The cover of a busbar joint is drawn home by screws that must stay in it when it is taken off. Depths run back from the cover's front face.

- Cover: 0.8 mm thick with a 5.3 mm hole, under a conical washer 1.2 mm thick.
- Nut: M5 x 0.8, from 18 to 23 mm deep.
- Between them lies a sleeve with a 5.8 mm bore.
- Contacts behind the cover begin to grip about 5 mm before it is home. The thread must catch before that.
- A rubber ring, 3.8 mm bore and 1 mm cord, retains the screw behind the cover. The screw must still back fully out of its nut.
- Driven by an 8 mm spanner or a flat screwdriver at 2.5 N m, for about 2,500 N of pull.
- Damp indoor air; 20,000 a year.

Length settles this screw. Under the head it measures 26 mm. With the washer in place its tip reaches 6.8 mm past the nut's front, so the thread catches before the contacts grip and then draws them on.

The ring's groove lies 10 mm below the head. That lets the screw lift about 7.5 mm before the ring meets the cover, enough to leave the nut.

The groove, 3.8 mm across, is the weakest section: 2,500 N / 11.3 mm² = 220 MPa in tension, before the twist of tightening is added. Steel 23MnB4 hardened to class 8.8, with a yield of 640 MPa, leaves a good margin.

At 20,000 a year the screw is headed and its thread rolled over the last 10 mm. The shank stays at the rolling diameter of 4.48 mm and passes the sleeve freely. The 4 mm high hexagon has a slot 1.4 mm wide and 2 deep. Zinc plating resists the damp.

The model, in OpenSCAD:

```openscad
// Joint screw. Slotted hexagon head, 8 across flats; ISO metric M5 rolled on the end of the shank.
// z = 0 is the underside of the head, 1.2 in front of the cover's front face; the shank runs back along -z.

$fn = 96;
eps = 0.01;

M5 = 5;

// bites before the contacts begin to grip, and draws the cover home; 2.5 N m
SCREW_LENGTH = 26;
SCREW_THREAD = 10;
SCREW_SHANK = 4.48;

HEAD_AF = 8;
HEAD_H = 4;
HEAD_SLOT = [1.4, 2];  // width, depth
RING_BORE = 3.8;
RING_AT = 10;
RING_GROOVE = 1.3;

module head() {
    difference() {
        intersection() {
            linear_extrude(HEAD_H)
                circle(r = HEAD_AF / 2 / cos(30), $fn = 6);
            cylinder(h = HEAD_H, r1 = HEAD_AF / 2 - 0.1 + HEAD_H * sqrt(3), r2 = HEAD_AF / 2 - 0.1);
        }
        translate([-HEAD_AF, -HEAD_SLOT[0] / 2, HEAD_H - HEAD_SLOT[1]])
            cube([2 * HEAD_AF, HEAD_SLOT[0], HEAD_SLOT[1] + eps]);
    }
}

module shank() {
    thread = SCREW_THREAD - SCREW_LENGTH;
    groove = [-RING_AT - RING_GROOVE / 2, -RING_AT + RING_GROOVE / 2];
    rotate_extrude()
        polygon([
            [0, eps],
            [0, -SCREW_LENGTH],
            [M5 / 2 - 0.5, -SCREW_LENGTH],
            [M5 / 2, 0.5 - SCREW_LENGTH],
            [M5 / 2, thread],
            [SCREW_SHANK / 2, thread],
            [SCREW_SHANK / 2, groove[0]],
            [RING_BORE / 2, groove[0]],
            [RING_BORE / 2, groove[1]],
            [SCREW_SHANK / 2, groove[1]],
            [SCREW_SHANK / 2, eps]
        ]);
}

union() {
    head();
    shank();
}
```
